600 a year: the case of a worm drive that aims a fire monitor, outdoors, IP65. Datum: centre of the mounting face; x along the output shaft, y to the motor, z to the cover; mm.

- Mounting: four M8 studs, 60 square.
- Shaft caps: 62 spigot, 16 deep, at x 0; 60 spigot, 6 deep, at x 109, four M4 on 76.
- Wheel on the shaft: 58.7 across, at x 66.
- Motor axis: x 66, z 36. Pad at y 63, pilot 40 x 7, four M4 on 71.5. Far bearing 22 x 7, ending at y -31. The leads pass a 13 mm hole in the pad at x 66, z 65.5.
- Cover: axis x 60, rim z 101, spigot 113, four M5 on 128.
- Switch plate: 112.4 across, underside z 89, three M4 on 96.
- Cam shaft: x 39, y 28, 10 journal below z -6.
- Lever spindle along y: x 91.5, z -24; 16 diameter from y -46, 8 from y 20 to 34. A 5 x 20 pin along x, at y -36, z -33, keeps it in.
- Data plate: 36 x 42, on a pad at y -44, centred on x 78, z 16; four 2 mm rivets, 29 x 35 apart.

Loads: 13 N m output, 0.5 kN along the motor axis, and 5 kN along x from the cap at x 0, away from the mounting face.

Shafts cross here in three directions and must stay in line in one sealed shell, which calls for a casting bored afterwards. A356 is light and casts tight. Sand suits 600 a year; a die with these crossing cavities would not pay.

The outside parts at y = 0 with at least 1.5 degrees of draft, except on the backs of the rear cap's screw lugs. These stand square at x 98 as drawn, and must get 1.5 degrees too, 0.2 mm over their height, before the pattern is made. One core forms the whole room. Machined faces carry 2.5 mm of stock.

Round the wheel the room is 64 mm across, which leaves 2.6 mm of clearance and a 5 mm wall. Above it the case widens from a 94 mm neck to a 124 mm bowl, so that the 113 mm cover spigot still has 5.5 mm of metal round it. The cover's screws stand outside the seal, in four lugs.

The front cap can push the case off its mounting with 5 kN, or 1.3 kN on each stud, so the mounting flange is 22 mm thick and takes M8 threads 12.5 mm deep. Behind the stud at y 30, z 30 lies the room round the cam shaft: a 14 mm thread, drilled the usual three pitches deeper, would end 2 mm from it, and the drill's point would take those 2 mm. So the four holes are drilled 15 mm deep and tapped with a bottoming tap; that leaves 2.7 mm beyond the point, and the studs need only 12 mm of thread. The motor's far bearing sits in a solid boss, as 0.5 kN can push along that axis. The lever's spindle runs in both walls, so its load can't cock it.

The model, in CadQuery:

```python
"""Actuator case."""

import math
import cadquery as cq


class Holes:
    def __init__(self, places, kind, d, depth, through=False, beyond=3):  # beyond: pitches drilled past a blind thread
        self.places, self.kind, self.d, self.depth, self.through, self.beyond = places, kind, d, depth, through, beyond


COARSE = {2: 0.4, 3: 0.5, 4: 0.7, 5: 0.8, 6: 1, 8: 1.25, 10: 1.5, 12: 1.75}
UNDER = cq.Location((0, 0, 0), (1, 0, 0), 180)  # enters from below
ALONG_X, ALONG_Y = cq.Location((0, 0, 0), (0, 1, 0), 90), cq.Location((0, 0, 0), (1, 0, 0), -90)  # lay a piece's z along +x or +y
AGAINST_Y = cq.Location((0, 0, 0), (1, 0, 0), 90)
STOCK, DRAFT = 2.5, 1.5  # machining stock and draft of the castings
PRESS, REAMING_STOCK = 0.02, 0.25  # the hole for the lever's keeper pin is N7


def circle_of(count, pcd, z, start=0):
    return [cq.Location((0, 0, 0), (0, 0, 1), start + 360 * k / count) * cq.Location((pcd / 2, 0, z)) for k in range(count)]


def corners_of(x, y, z, way=cq.Location()):
    return [cq.Location((i * x, j * y, z)) * way for i, j in ((1, 1), (-1, 1), (-1, -1), (1, -1))]


class WormGear:
    """A right-handed single-start worm and its wheel, 20 degree flanks."""

    def __init__(self, module, teeth, centres):
        self.centres = centres
        helix = round(math.degrees(math.asin(module / (2 * centres - module * teeth))), 1)
        wheel_d = teeth * module / math.cos(math.radians(helix))
        self.wheel_tip = round(wheel_d + 2 * module, 2)


MOTOR_GEAR = WormGear(module=1.5, teeth=36, centres=36)
COUNT_GEAR = WormGear(module=0.4, teeth=80, centres=28)
TUBE_BORE = 40
MOUNT_SQUARE = 60
MOTOR_HOUSING_D = 80
MOTOR_PILOT = 7
CAN_PCD = 71.5
WIRE_PCD = 59
WIRE_WINDOW = 13
TIP_BEARING = (8, 22, 7)
TIP_SEAT = 24
TIP_BORE = TIP_BEARING[1] - 0.005  # J7
CASE_L, CASE_D, CASE_ROOM, CASE_FLANGE_W, CASE_FLANGE_T = 109, 74, 62, 76, 22
CASE_CORE = 64  # 2.6 clear of the drive wheel
BOWL_X, BOWL_D, BOWL_NECK_D, BOWL_NECK_Z, BOWL_WAIST, BOWL_TOP, BOWL_BORE = 60, 124, 94, 42, 71, 101, 113
LUG_PCD = 128
LUG_R = 9
LUG_FOOT = 74
WHEEL_X = 66
CASE_PAD = 63
CAM_X = 39
CAM_FOOT = -6
DECK_Z = 89
DECK_PCD = 96
LEVER_X = 91.5
LEVER_Z = -24
LEVER_FACE = 46
PLATE_SIZE, CASE_LABEL, RIVET = (36, 42, 1), (78, -44, 16), (2, 5)
PLATE_RIVETS = corners_of(PLATE_SIZE[0] / 2 - 3.5, PLATE_SIZE[1] / 2 - 3.5, PLATE_SIZE[2])
CASE_PLATE = cq.Location(CASE_LABEL) * AGAINST_Y
FRONT_SEAT = 16
REAR_BORE = 60
REAR_PCD = 76
REAR_LUG_R = 6.5
REAR_LUG_L = 11
BOWL = cq.Location((BOWL_X, 0, 0))
CASE_MESH = cq.Location((WHEEL_X, 0, MOTOR_GEAR.centres)) * ALONG_Y * cq.Location((0, 0, 0), (0, 0, 1), 180)
CAM_AXIS = cq.Location((CAM_X, COUNT_GEAR.centres, 0))
LEVER_AXIS = cq.Location((LEVER_X, -LEVER_FACE, LEVER_Z)) * ALONG_Y
LEVER_BORE, LEVER_DEPTH, FAR_JOURNAL, SPINDLE_L = 16, 69, 8, 80  # the spindle runs in both walls of the case
KEEPER = (5, 20)
KEEPER_Z = 10
KEEPER_R = 6.5
LEVER_KEEPER = cq.Location((LEVER_X, KEEPER_Z - LEVER_FACE, LEVER_Z - KEEPER_R - KEEPER[0] / 2 - 0.03)) * ALONG_X
DECK_SCREWS = circle_of(3, DECK_PCD, DECK_Z, 70)

CASE_HOLES = [
    Holes([ALONG_X * p for p in corners_of(MOUNT_SQUARE / 2, MOUNT_SQUARE / 2, 0, UNDER)], "tap", 8, 12.5, beyond=2),  # the room round the cam shaft lies behind one
    Holes([ALONG_X * p for p in circle_of(4, REAR_PCD, CASE_L)], "tap", 4, 6.5),
    Holes([BOWL * p for p in circle_of(4, LUG_PCD, BOWL_TOP, 45)], "tap", 5, 13.5),
    Holes([BOWL * p for p in DECK_SCREWS], "tap", 4, 9.5),
    Holes([CAM_AXIS * cq.Location((0, 0, CAM_FOOT + STOCK))], "flat", 20, STOCK),
    Holes([CAM_AXIS * cq.Location((0, 0, CAM_FOOT))], "ream", 10, 8.5),
    # what a case needs for the motor unit: the screws and the way for the leads
    Holes([CASE_MESH * p for p in circle_of(4, CAN_PCD, CASE_PAD, 45)], "tap", 4, 7.5),
    Holes([CASE_MESH * circle_of(4, WIRE_PCD, CASE_PAD)[1]], "flat", WIRE_WINDOW, 15),
    Holes([LEVER_AXIS * UNDER], "ream", LEVER_BORE, LEVER_DEPTH),
    Holes([LEVER_AXIS * cq.Location((0, 0, LEVER_DEPTH)) * UNDER], "ream", FAR_JOURNAL, SPINDLE_L - LEVER_DEPTH + 1),
]
CASE_JIG_HOLES = [
    Holes([LEVER_KEEPER * cq.Location((0, 0, 15))], "ream", KEEPER[0] - PRESS, 30, True),
    Holes([CASE_PLATE * p for p in PLATE_RIVETS], "drill", RIVET[0], RIVET[1] + 0.5),
]


def turned(place, corners):
    """A turned piece, from the diameters and heights of its section."""
    section = cq.Workplane("XZ").polyline([(d / 2, z) for d, z in corners]).close()
    return section.revolve(360, (0, 0, 0), (0, 1, 0)).val().moved(place)


def oblong(plane, x0, x1, y0, y1, radius=0):
    outline = cq.Sketch().rect(x1 - x0, y1 - y0)
    if radius:
        outline = outline.vertices().fillet(radius)
    return cq.Workplane(plane).center((x0 + x1) / 2, (y0 + y1) / 2).placeSketch(outline)


def disc(x, z, d):
    return cq.Workplane("XZ").moveTo(x, z).circle(d / 2)


def round_bar(place, d, z0, z1):
    return cq.Workplane("XY", origin=(0, 0, z0)).circle(d / 2).extrude(z1 - z0).val().moved(place)


def drill(body, patterns):
    """A blind tapped hole is drilled three pitches deeper than its thread, or two for a bottoming tap."""
    for holes in patterns:
        bores = [(holes.d, holes.depth)]
        if holes.kind == "tap" and not holes.through:
            pitch = COARSE[holes.d]
            bores.append((round((holes.d - pitch) * 20) / 20, holes.depth + holes.beyond * pitch))
        if holes.kind == "ream" and not holes.through:
            bores.append((round(holes.d - REAMING_STOCK, 1), holes.depth + 0.6))
        for d, depth in bores:
            body = body.cut(cq.Compound.makeCompound([round_bar(place, d, -depth, 0) for place in holes.places]))
    return body


def motor_seats(body, mesh, pad, faced):
    """Faces the pad, and bores the pilot and the seat of the worm's far bearing."""
    return (
        body.cut(round_bar(mesh, faced, pad, pad + 9))
        .cut(turned(mesh, [(0, pad), (TUBE_BORE + 1.4, pad), (TUBE_BORE, pad - 0.7), (TUBE_BORE, pad - MOTOR_PILOT - 4), (0, pad - MOTOR_PILOT - 4)]))
        .cut(round_bar(mesh, TIP_BORE, -TIP_SEAT - TIP_BEARING[2], -TIP_SEAT + 1))
        .cut(round_bar(mesh, 16, -TIP_SEAT - TIP_BEARING[2] - 1, -TIP_SEAT))
    )


def count_tower(r, z0, z1):
    """Round the cam shaft, and drawn back to the parting."""
    y = COUNT_GEAR.centres
    return (
        cq.Workplane("XY", origin=(0, 0, z0))
        .moveTo(CAM_X, y)
        .circle(r)
        .extrude(z1 - z0)
        .polyline([(CAM_X - r - 1, 0), (CAM_X + r + 1, 0), (CAM_X + r - 0.05, y + 1), (CAM_X - r + 0.05, y + 1)])
        .close()
        .extrude(z1 - z0)
        .intersect(oblong("XZ", 0, 2 * CAM_X, z0, z1 + 9).extrude(-60, taper=DRAFT))
    )


def rear_end():
    """The case's end, with a lug for each screw."""
    length = REAR_LUG_L + 2 * STOCK
    return (
        cq.Workplane("YZ", origin=(CASE_L - REAR_LUG_L, 0, 0))
        .circle(CASE_D / 2)
        .extrude(length)
        .polarArray(REAR_PCD / 2, 0, 360, 4)
        .circle(REAR_LUG_R)
        .extrude(length)
        .edges("|X")
        .filter(lambda e: abs(math.hypot(e.Center().y, e.Center().z) - CASE_D / 2) < 0.01)
        .fillet(8)
    )


def case_body():
    """The casting's outside, parted at y = 0."""
    lug, half = LUG_PCD / 2 / math.sqrt(2), CASE_FLANGE_W / 2
    flange = (
        oblong("XZ", -2 * STOCK, CASE_FLANGE_T, -half - 0.5, half + 0.5)
        .extrude(half, both=True, taper=DRAFT)
        .edges("|X and (<Y or >Y)")
        .fillet(5)
        .union(round_bar(ALONG_X, CASE_D, CASE_FLANGE_T - 4, CASE_L + 2 * STOCK))
        .union(rear_end())
        .intersect(oblong("XZ", -STOCK - 0.5, CASE_L + STOCK + 0.5, -60, 60).extrude(50, both=True, taper=DRAFT))
    )
    lug_l = BOWL_TOP + 2 * STOCK - LUG_FOOT
    lugs = (
        cq.Workplane("XY", origin=(0, 0, LUG_FOOT - 2))
        .moveTo(lug, lug)
        .circle(LUG_R)
        .extrude(lug_l)
        .polyline([(lug - LUG_R, 20), (lug + LUG_R + 0.7, 20), (lug + LUG_R - 0.05, lug + 0.5), (lug - LUG_R, lug)])
        .close()
        .extrude(lug_l)
        .mirror("XZ", union=True)
        .mirror("YZ", union=True)
        .intersect(oblong("XZ", -BOWL_D, BOWL_D, LUG_FOOT - 2, 2 * BOWL_TOP).extrude(BOWL_D, both=True, taper=2 * DRAFT))
    )
    bowl = (
        cq.Workplane(obj=turned(BOWL, [(0, 30), (50, 30), (BOWL_NECK_D, BOWL_NECK_Z), (BOWL_D, BOWL_WAIST), (BOWL_D, BOWL_TOP + 2 * STOCK), (0, BOWL_TOP + 2 * STOCK)]))
        .edges(cq.selectors.NearestToPointSelector((BOWL_X, 0, BOWL_NECK_Z)))
        .fillet(3)
        .edges(cq.selectors.NearestToPointSelector((BOWL_X, 0, BOWL_WAIST)))
        .fillet(4)
    )
    # the flange blends into the long rib
    blend = (
        cq.Workplane("XZ")
        .polyline([(CASE_FLANGE_T - 3, -20), (CASE_FLANGE_T + 9, -8.5), (CASE_FLANGE_T + 9, 1.5), (CASE_FLANGE_T - 3, 13)])
        .close()
        .extrude(half + 1.5, taper=DRAFT)
    )
    return (
        flange.union(bowl)
        .union(lugs.translate((BOWL_X, 0, 0)))
        .union(oblong("XZ", 25, 101, -4, BOWL_NECK_Z + 6, 5).extrude(35, both=True, taper=DRAFT))  # trunk
        .union(oblong("XZ", CASE_LABEL[0] - 21, CASE_LABEL[0] + 21, CASE_LABEL[2] - 32, CASE_LABEL[2] + 24, 5).extrude(-CASE_LABEL[1], taper=DRAFT))  # pad for the data plate
        .union(oblong("XZ", 13, 30, 30, BOWL_NECK_Z + 4).extrude(17, both=True, taper=DRAFT))  # web under the bowl
        .union(oblong("XZ", 17, 60, -8, 1).extrude(41, taper=DRAFT))  # ribs
        .union(blend)
        .union(oblong("XZ", 33, 42, -4, BOWL_NECK_Z + 4).extrude(40, taper=DRAFT))
        .union(disc(38, LEVER_Z + 3, 24).extrude(38, taper=DRAFT))
        .union(disc(WHEEL_X, MOTOR_GEAR.centres, 36).extrude(43, taper=DRAFT))  # behind the worm's bearing
        .union(disc(LEVER_X, LEVER_Z, 33).extrude(LEVER_FACE + STOCK, taper=DRAFT))
        .union(disc(LEVER_X, LEVER_Z, 28).extrude(LEVER_FACE - SPINDLE_L - 7, taper=DRAFT))  # round the spindle's far journal
        .union(disc(WHEEL_X, MOTOR_GEAR.centres, MOTOR_HOUSING_D + 3).extrude(-CASE_PAD - STOCK, taper=DRAFT))  # motor pad
        .union(count_tower(25, -26, BOWL_WAIST + 8))
        .intersect(oblong("XZ", -BOWL_X, 3 * BOWL_X, -60, BOWL_TOP + STOCK + 1).extrude(80, both=True, taper=DRAFT))
    )


def case_room():
    top = BOWL_TOP + STOCK + 1
    room = (
        cq.Workplane(obj=turned(ALONG_X, [(0, -STOCK - 0.5), (54, -STOCK - 0.5), (54, CASE_FLANGE_T), (CASE_CORE, CASE_FLANGE_T + 5), (CASE_CORE, CASE_L - 12),
                                          (REAR_BORE - 2 * STOCK, CASE_L - 9), (REAR_BORE - 2 * STOCK, CASE_L + STOCK + 0.5), (0, CASE_L + STOCK + 0.5)]))
        .union(turned(BOWL, [(0, 37), (48, 37), (BOWL_NECK_D - 10, BOWL_NECK_Z + 5), (BOWL_BORE - 2 * STOCK, BOWL_WAIST), (BOWL_BORE - 2 * STOCK, top), (0, top)]))
        .union(oblong("XY", 32, 94, -28.5, 28.5, 6).extrude(BOWL_NECK_Z + 8))
        .union(round_bar(CAM_AXIS, COUNT_GEAR.wheel_tip + 2 * STOCK + 0.7, CAM_FOOT - 2, DECK_Z + 4))
        .union(round_bar(CASE_MESH, 66, 18, CASE_PAD - 14))
        .union(round_bar(CASE_MESH, 30, 0, CASE_PAD + STOCK))
        .cut(round_bar(CASE_MESH, 31, -50, -TIP_SEAT))
        .cut(round_bar(CAM_AXIS, 17, -40, CAM_FOOT + STOCK))
    )
    boss = oblong("XY", -6, 14, -6, 6, 5).extrude(-45).val()
    for place in DECK_SCREWS:
        room = room.cut(boss.moved(BOWL * place * cq.Location((0, 0, STOCK))))
    return room


part = (
    case_body()
    .cut(case_room())
    .cut(cq.Workplane("XY").box(9, 90, 90).translate((-4.5, 0, 0)))
    .cut(round_bar(ALONG_X, REAR_PCD + 2 * REAR_LUG_R + 2, CASE_L, CASE_L + 9))
    .cut(round_bar(BOWL, 2 * BOWL_D, BOWL_TOP, BOWL_TOP + 9))
    .cut(turned(ALONG_X, [(0, 0), (CASE_ROOM + 1.4, 0), (CASE_ROOM, 0.7), (CASE_ROOM, FRONT_SEAT), (0, FRONT_SEAT)]))
    .cut(turned(ALONG_X, [(0, CASE_L - 12), (REAR_BORE, CASE_L - 12), (REAR_BORE, CASE_L - 0.7), (REAR_BORE + 1.4, CASE_L), (0, CASE_L)]))
    .cut(turned(BOWL, [(0, DECK_Z), (BOWL_BORE, DECK_Z), (BOWL_BORE, BOWL_TOP - 0.7), (BOWL_BORE + 1.4, BOWL_TOP), (0, BOWL_TOP)]))
)
part = motor_seats(part, CASE_MESH, CASE_PAD, MOTOR_HOUSING_D + 6)
part = part.cut(turned(LEVER_AXIS, [(0, -9), (36, -9), (36, 0), (LEVER_BORE + 1.6, 0), (LEVER_BORE - 0.4, 1), (0, 1)]))

result = drill(part, [*CASE_HOLES, *CASE_JIG_HOLES])
```
